The four walls of an incubator's chamber: warm, humid and under CO2 for weeks, sterilised at 180 °C, wiped by hand with 70% ethanol. x and z run from the chamber's axis, y rearward from the case's front face.

- At y 549 it meets the back pan, 470 x 600 mm inside with 20 mm corners.
- In front it passes through the case's 478 x 608 mm opening without touching, and ends at y -5, where a seal is pushed onto its rim.
- Below hangs a water basin: mouth 330 x 415 mm with 40 mm corners, centred at y 277.5. Its edge rolls over at 6 mm radius into a flat flange, 18 mm wide overall.
- The blower's 12 mm shaft sleeve passes the ceiling at x 120, y 440.
- The side walls carry shelf racks on welded pins with 18.5 mm feet: three shelves, each loaded with 16 kg.
- At least 140 L inside.
- 1,000 a year, from a sheet-metal shop; no single tool above €40,000.

Heat, damp and ethanol together call for stainless steel: 304, 0.91 mm thick. The shell is 554 mm long. Drawing a tub that deep would take several large tools, so I laser cut a flat blank, roll its four corners and close it with one seam along the ceiling. That leaves the side walls whole for the rack pins. Electropolishing after welding smooths the surface for wiping.

- **Size:** 470 x 600 x 554 mm is 156 L before the back pan adds its depth.
- **Corners:** 20 mm inside, to match the pan and let a cloth reach everywhere.
- **Front:** the shell has 3.1 mm of air all round in the case's opening, so it does not heat the frame by contact. It stands 5 mm proud to take the seal.
- **Floor:** the opening is 342 x 427 mm, 6 mm larger all round than the basin's mouth. Its edge lies where the basin's lip turns flat, and 12 mm of flange remains to weld.
- **Ceiling:** a 12.2 mm hole fits the shaft sleeve.

CAD program (FreeCAD, mm):

```python
"""Liner shell."""

import FreeCAD as App
import Part
from FreeCAD import Vector

THIN = 0.91
CW, CD, CH, CORNER, NOSE = 470, 570, 600, 20, 5
BACK_D = 16
BASIN_W = 330
BASIN_L = 415
BASIN_R = 40
BASIN_Y = 277.5
BLOWER = (120, 440)


def holes(shape, places, d, depth=4):
    for x, y, z in places:
        shape = shape.cut(Part.makeCylinder(d / 2, 2 * depth, Vector(x, y, z - depth)))
    return shape


def slab(w, l, r, t):
    box = Part.makeBox(w, l, t, Vector(-w / 2, -l / 2, 0))
    upright = [e for e in box.Edges if abs(e.Vertexes[0].Z - e.Vertexes[1].Z) > t / 2]
    return box.makeFillet(r, upright)


length = CD - BACK_D
outer = slab(CW + 2 * THIN, CH + 2 * THIN, CORNER + THIN, length)
inner = slab(CW, CH, CORNER, length + 2).translated(Vector(0, 0, -1))
shell = outer.cut(inner)
shell.Placement = App.Placement(Vector(0, -NOSE, 0), App.Rotation(Vector(1, 0, 0), -90))

basin = slab(BASIN_W + 12, BASIN_L + 12, BASIN_R + 6, THIN + 2)
shell = shell.cut(basin.translated(Vector(0, BASIN_Y, -CH / 2 - THIN - 1)))
shell = holes(shell, [(*BLOWER, CH / 2)], 12.2)

result = shell
Part.show(result)
```
